Cooling water enters and leaves a sputter gun's cathode through two plastic hoses. Each needs a tail on the cathode's back plate that holds it for years without a leak. With two per gun, 400 are needed a year.

- Back plate: stainless, with a 5.0 mm hole that runs 6.5 mm deep into a water slot. The tail must not stand in the slot, and its joint to the plate is permanent.
- Hose: PFA, 6 mm outside and 4 mm inside. It creeps under lasting pressure.
- A steel sleeve, 11 mm long with a 6.0 mm bore, is pushed along the hose until it meets the plate. Its first 1.5 mm is a cone that opens to 6.8 mm.
- The second hose runs parallel, 8.4 mm away, in a sleeve 7.6 mm across.
- Water: 3 l/min, 4 bar at most.

PFA creeps, so the hose must be shut in as well as gripped. The nipple is turned in one piece from 304 stainless, which stands water and can be brazed to the plate.

- **Seat:** 4.95 mm across and 5 mm long, with 0.025 mm a side for braze. It ends 1.5 mm short of the water slot.
- **Collar:** 6.03 mm across and 3 mm long. It stops on the plate and plugs the sleeve's 6.0 mm bore, so the hose cannot creep out that way.
- **Stem:** 9 mm long, with three ribs 4.8 mm across. Between rib and sleeve the hose has 0.6 mm, less than its stretched wall of about 0.9 mm. The grooves, 4.2 mm across, leave 0.9 mm for the wall to settle into.
- **Tip:** tapers to 3.8 mm, so it enters the 4 mm hose.

The 3 mm bore leaves 0.6 mm of wall under the grooves. Water runs through it at 50 / 0.0707 = 707 cm/s, a velocity head of 0.25 bar.

The part in CadQuery (millimetres):

```python
"""Nipple."""

import cadquery as cq

LEAD_IN = 1.5
NIPPLE_D = 4.95
NIPPLE_SEAT = 5
NIPPLE_COLLAR = 6.03
NIPPLE_COLLAR_T = 3
NIPPLE_BORE = 3
STEM_D, STEM_ROOT, STEM_L, RIB_PITCH, RIB_GAP = 4.8, 4.2, 9, 2.5, 1.5  # the nipple's ribs
HOSE_BORE = 4
RIB_GAPS = [NIPPLE_SEAT + NIPPLE_COLLAR_T + k * RIB_PITCH for k in range(3)]

stem = NIPPLE_SEAT + NIPPLE_COLLAR_T
top = stem + STEM_L

cone = cq.Solid.makeCone(
    STEM_D / 2, (HOSE_BORE - 0.2) / 2, LEAD_IN, pnt=cq.Vector(0, 0, top - LEAD_IN)
)
grooves = (
    cq.Workplane("XY")
    .pushPoints([(0, 0, z) for z in RIB_GAPS])
    .circle(NIPPLE_COLLAR / 2)
    .pushPoints([(0, 0, z) for z in RIB_GAPS])
    .circle(STEM_ROOT / 2)
) if False else None

result = (
    cq.Workplane("XY")
    .circle(NIPPLE_D / 2)
    .extrude(NIPPLE_SEAT)
    .faces(">Z")
    .workplane()
    .circle(NIPPLE_COLLAR / 2)
    .extrude(NIPPLE_COLLAR_T)
    .faces(">Z")
    .workplane()
    .circle(STEM_D / 2)
    .extrude(STEM_L - LEAD_IN)
    .union(cq.Workplane(obj=cone))
)
for z in RIB_GAPS:
    groove = (
        cq.Workplane("XY", origin=(0, 0, z))
        .circle(NIPPLE_COLLAR / 2)
        .circle(STEM_ROOT / 2)
        .extrude(RIB_GAP)
    )
    result = result.cut(groove)

result = result.cut(cq.Workplane("XY").circle(NIPPLE_BORE / 2).extrude(top))
```
